Needed: 1,600 horizontal rails a year for the side fences of a cow stall. One design must serve as the upper and, turned over, the lower rail.

Measure along the rail from the rear post's axis:
- 39 mm: the flat back of a steel clamp, where the rail ends; it has a 12 mm drain hole in its middle.
- 390, 545, 700, 855, 1,165 and 1,320 mm: upright bars of 21.3 mm tube (up to 21.8), ending 7 mm from the rail's axis.
- 948 to 1,072 mm: a clamp for 42.4 mm tube, which ties the rail to the front post at 1,010 mm. Keep this length plain.
- 1,610 mm: the axis of an upright of 42.4 mm tube, meeting the rail in a square corner.

A cow leans on the rail with 1,500 N sideways, anywhere between the posts. The fence lives in wet, ammonia-laden air.

The clamp and the upright fix the outside at 42.4 mm, so the rail is S235 pipe of that size with a 2.6 mm wall, sawn to length. The rear end is cut square for the clamp, and the front end is mitred at 45° for the corner.

The bars enter 22.25 mm holes through one wall only, which leaves 0.45 mm over the largest pipe. The fence is welded, then hot-dip galvanised, and four 11 mm cross holes, at 105, 377, 649 and 921 mm, let air and zinc through in the bath. They miss the bars and the front clamp.

Alone, they would leave the front corner shut: the last lies 689 mm short of it. If the fence hung with that end high, trapped air would leave the steel bare inside; with that end low, zinc would stay in the corner. So a fifth 11 mm hole, at 1,615 mm, goes through the outer wall only, opposite the bars' side. A cross hole would have to stop at about 1,580 mm to clear the mitre's weld, and the upright's whole bore, from 1,591 to 1,629 mm, would still lie beyond it. The hole in the outer wall reaches to within 8 mm of that bore's far side, stays 11 mm from the mitre's tip and lies outside the loaded span. The fence is hung aslant in the bath, so that air and zinc run to a corner instead of lying along the upright. In the stall the upper rail's hole stands over the lower rail's, so water that drips in runs out below.

The four cross holes are the weak sections, as they lie in the faces that sideways bending strains most. With the load at 377 mm, the moment is 1500 × 377 × 633 / 1010 = 354 N m. Over a net 1,980 mm³ that is 179 MPa, under the steel's 235.

The model, in FreeCAD:

```python
"""Fence rail. Origin on the rear post's axis; the bars enter from +Z, and the front end is mitred."""

import FreeCAD as App
import Part
from FreeCAD import Vector

HOOP_D = 48.3
RAIL_D, RAIL_WALL, FENCE_L = 42.4, 2.6, 1610
BAR_HOLE = 22.25
FENCE_BAR_FIRST, FENCE_BAR_PITCH, FENCE_BAR_PLACES = 390, 155, (0, 1, 2, 3, 5, 6)
VENT_D, VENT_FIRST, VENT_PITCH, VENTS, CORNER_VENT = 11, 105, 272, 4, 1615
POST_RISE = 15
RAIL_START = HOOP_D / 2 + POST_RISE


def drill(shape, point, way, d, depth):
    """A hole from point along way."""
    return shape.cut(Part.makeCylinder(d / 2, depth, point, way))


def drill_through(shape, point, way, d, reach):
    """A hole through all that lies within reach on both sides of point."""
    return drill(shape, point - Vector(way).normalize() * reach, way, d, 2 * reach)


FENCE_BARS = [FENCE_BAR_FIRST + k * FENCE_BAR_PITCH for k in FENCE_BAR_PLACES]
RAIL_VENTS = [VENT_FIRST + k * VENT_PITCH for k in range(VENTS)]

start, along = Vector(RAIL_START, 0, 0), Vector(1, 0, 0)
rail = Part.makeCylinder(RAIL_D / 2, FENCE_L, start, along)
rail = rail.cut(Part.makeCylinder(RAIL_D / 2 - RAIL_WALL, FENCE_L, start, along))

# the mitre, at 45 degrees through (FENCE_L, 0, 0)
mitre = Part.Face(Part.makePolygon([
    Vector(FENCE_L - RAIL_D, -RAIL_D, RAIL_D),
    Vector(FENCE_L + RAIL_D, -RAIL_D, -RAIL_D),
    Vector(FENCE_L + RAIL_D, -RAIL_D, RAIL_D),
    Vector(FENCE_L - RAIL_D, -RAIL_D, RAIL_D),
]))
rail = rail.cut(mitre.extrude(Vector(0, 2 * RAIL_D, 0)))

for x in FENCE_BARS:
    rail = drill(rail, Vector(x, 0, 0), Vector(0, 0, 1), BAR_HOLE, RAIL_D)
for x in RAIL_VENTS:
    rail = drill_through(rail, Vector(x, 0, 0), Vector(0, 1, 0), VENT_D, RAIL_D)
rail = drill(rail, Vector(CORNER_VENT, 0, 0), Vector(0, 0, -1), VENT_D, RAIL_D)  # through the outer wall only, near the mitre's tip

result = rail
Part.show(result)
```
